This cross frame stiffens the flooded steel hull of a towed survey body, takes a deck sling's 5.6 kN at the middle of its crown, leaning 13 degrees forward against a removable strut to the next lifting lug, and lets a 203 mm cylinder, centred at height 510, pass through. From floor and centreline, the belly's top is at 118.35; the 3.04 mm sides are ±485 outside, with 280 mm bilge radii centred at ±205, height 392; edge plates lie between 560 and 566, slotted for the frame from their inner edges at ±430 out to ±477.2, and above them a plastic cover, 900 mm in crown radius with its top at 846 and recessed to ±446 at its foot, needs 8 mm of room measured from its outside. Two troughs, 88 mm wide, enter square to the bilges at 16.5 degrees below level and reach in to 235 mm from the bilge centres, leads need 44 mm holes at ±345, height 340, and bilge water must pass; make two a year.

One flat plate can meet every neighbour, so I cut the frame by laser from 6.35 mm 316 and weld it in. Below the edge plates it follows the inside of the hull sides. Above them it steps in to stay 8 mm inside the cover's outside, with its foot at ±438.

The upper opening is 696 mm wide and starts at height 395, which clears the cylinder's underside at 408. Its lower corners have a 60 mm radius. Over it the crown is 82 mm deep. Taken as a simple beam, 5,600 N × 696 / 4 over a section modulus of 7,100 mm³ gives 137 MPa; the fixed ends lower that. This holds only with the strut bolted on. Without it the sling's forward pull, 1,260 N, would bend the plate the weak way, by the same sum to about 400 MPa, so the body is never lifted by its lugs without the strut.

The deep floor has three 170 mm holes to save weight and pass water. Half-round limber holes of 25 mm radius sit over the belly seams, where water would collect. The trough notches are 89 mm wide, which leaves 1 mm for fitting, and about 64 mm of plate remains between each notch and its cable hole.

The part in CadQuery (millimetres):

```python
"""Bay frame. Carries the aft lifting lug, and is notched for the bay channels, the two troughs.

Drawn flat: x runs to port from the centreline, y up from the floor, and z forward through the plate.
"""

import math
import cadquery as cq

SIDES = (-1, 1)  # starboard, port
SHEET_T = 3.04
PLATE_T = 6.35
HALF_WIDTH, TOP, BOTTOM = 485, 846, 112
CROWN_R, SHOULDER_R, BILGE_R, EASE = 900, 205, 280, 5
CROWN_ANGLE = math.degrees(math.asin((HALF_WIDTH - SHOULDER_R) / math.hypot(CROWN_R - SHOULDER_R, EASE)) - math.atan2(EASE, CROWN_R - SHOULDER_R))
SHOULDER_Z = TOP - CROWN_R + (CROWN_R - SHOULDER_R) * math.cos(math.radians(CROWN_ANGLE)) - EASE * math.sin(math.radians(CROWN_ANGLE))
BILGE_Y = HALF_WIDTH - BILGE_R
BILGE_Z = BOTTOM + BILGE_R
WALL = 4
SHRINK_ROOM = 4
COVER_DRAFT = 3
RECESS_Y = 446
RING_W, DEEP_RING_W, FLOOR_Z, LIMBER_R = 60, 90, 395, 25
FRAME_INSET = WALL + SHRINK_ROOM
BAY_SIDE_Y = RECESS_Y - FRAME_INSET  # inside the cover's recesses
LIGHTENING_D, LIGHTENING_Z, LIGHTENING_Y = 170, 262, (-215, 0, 215)
GROMMET_HOLE, GROMMET_Y, GROMMET_Z = 44, 345, 340  # a plug passes beside another lead
BELLY_Y, BELLY_TOP = 200, BOTTOM + PLATE_T
LIP_Z = 566
BAY_ANGLE = 16.5
CHANNEL_W, CHANNEL_FLOOR = 82, 238


def polar(centre, radius, angle):
    return (
        centre[0] + radius * math.cos(math.radians(angle)),
        centre[1] + radius * math.sin(math.radians(angle)),
    )


def hull_section(inset):
    """A plate that fills the hull's section, less an inset all round."""
    side, floor = HALF_WIDTH - inset, BOTTOM + inset
    sx, sy = polar((HALF_WIDTH - SHOULDER_R, SHOULDER_Z), SHOULDER_R - inset, 90 - CROWN_ANGLE)
    cx, cy = polar((0, TOP - CROWN_R), CROWN_R - inset, 90 - CROWN_ANGLE)
    return (
        cq.Workplane("XY")
        .moveTo(-BILGE_Y, floor)
        .lineTo(BILGE_Y, floor)
        .tangentArcPoint((side, BILGE_Z), relative=False)
        .lineTo(side, SHOULDER_Z)
        .tangentArcPoint((sx, sy), relative=False)
        .lineTo(cx, cy)
        .tangentArcPoint((-cx, cy), relative=False)
        .lineTo(-sx, sy)
        .tangentArcPoint((-side, SHOULDER_Z), relative=False)
        .lineTo(-side, BILGE_Z)
        .tangentArcPoint((-BILGE_Y, floor), relative=False)
        .close()
        .extrude(PLATE_T)
    )


# A ring on a deep floor, with limber holes over the belly's seams
opening = (
    hull_section(DEEP_RING_W)
    .intersect(
        cq.Workplane("XY")
        .moveTo(0, FLOOR_Z + TOP / 2)
        .rect(2 * (BAY_SIDE_Y - DEEP_RING_W), TOP)
        .extrude(PLATE_T)
    )
    .edges("|Z")
    .edges("<Y")
    .fillet(RING_W)
)

frame = (
    hull_section(SHEET_T)
    .moveTo(0, LIP_Z - PLATE_T + TOP / 2)
    .rect(2 * HALF_WIDTH, TOP)
    .cutBlind(PLATE_T)
    .union(hull_section(FRAME_INSET))
)

# trim the frame's sides above the edge plates
for side in SIDES:
    foot = (side * BAY_SIDE_Y, LIP_Z - 0.5)
    wedge = [foot, polar(foot, SHOULDER_R, 90 - side * 90), polar(foot, SHOULDER_R, 90 + side * COVER_DRAFT)]
    frame = frame.cut(cq.Workplane("XY").polyline(wedge).close().extrude(PLATE_T))

frame = (
    frame
    .moveTo(0, BELLY_TOP - BOTTOM / 2)
    .rect(2 * HALF_WIDTH, BOTTOM)
    .cutBlind(PLATE_T)
    .cut(opening)
    .pushPoints([(y, LIGHTENING_Z) for y in LIGHTENING_Y])
    .circle(LIGHTENING_D / 2)
    .cutBlind(PLATE_T)
    .pushPoints([(side * GROMMET_Y, GROMMET_Z) for side in SIDES])
    .circle(GROMMET_HOLE / 2)
    .cutBlind(PLATE_T)
    .pushPoints([(side * BELLY_Y, BELLY_TOP) for side in SIDES])
    .circle(LIMBER_R)
    .cutBlind(PLATE_T)
)

notches = (
    cq.Workplane("XY")
    .box(BILGE_R, CHANNEL_W + 2 * SHEET_T + 1, PLATE_T, centered=(False, True, False))
    .translate((CHANNEL_FLOOR - SHEET_T, 0, 0))
    .rotate((0, 0, 0), (0, 0, 1), -BAY_ANGLE)
    .translate((BILGE_Y, BILGE_Z, 0))
    .mirror("YZ", union=True)
)

result = frame.cut(notches)
```
